One gear of a small servo turns on a fixed axle, which is this part. Heights are from the floor of its lower seat, in mm.

- Lower seat: a blind hole 2.9 deep in a glass-filled plastic deck, moulded to suit the axle. It must hold the axle for good.
- Gear: hardened steel, drilled bore 1.5, from 3.0 to 11.9. It turns in grease at up to 470 rpm and must run freely.
- Upper support: a brass bush, bore 1.5, bearing from 14.6 up to a closed end at 16.1. The bush is lowered over the axle blind, with the cover.
- At stall the teeth push the gear sideways with 199 N at height 6.05 and 77 N at 10.8, taken as acting the same way.
- Yearly need: 100,000.

The bores leave room for barely 1.5 mm, so strength has to come from the steel. The gear is a stiff tube and bears on the axle near its ends. The bush then takes (199 × 3.15 + 77 × 7.9) / 11.7 = 106 N, and the bending at the gear's upper end is 105.6 × 2.7 = 285 N·mm. On a 1.47 mm pin that is about 910 MPa. Hardened 100Cr6 stands this; soft steel would bend.

The pin is cut from rod, hardened and ground to 1.47. That leaves 0.03 in the drilled gear and bush for grease, and one plain diameter serves all three fits, as the plastic seat is moulded slightly smaller.

It is 16 long, 0.1 short of the closed end of the bush. Both ends taper by 0.1 a side over 0.2 mm, to start the press and to find the bush unseen.

The model, in CadQuery:

```python
"""Thick pin."""

import cadquery as cq

THICK_BORE = 1.5
PIN_PLAY = 0.03
THICK_PIN = THICK_BORE - PIN_PLAY
THICK_PIN_L = 16
PIN_TAPER = 0.2


def pin_outline(d, length):
    return [(d / 2 - PIN_TAPER / 2, 0), (d / 2, PIN_TAPER), (d / 2, length - PIN_TAPER), (d / 2 - PIN_TAPER / 2, length)]


profile = [(0, 0), *pin_outline(THICK_PIN, THICK_PIN_L), (0, THICK_PIN_L)]

result = cq.Workplane("XZ").polyline(profile).close().revolve(360, (0, 0, 0), (0, 1, 0))
```
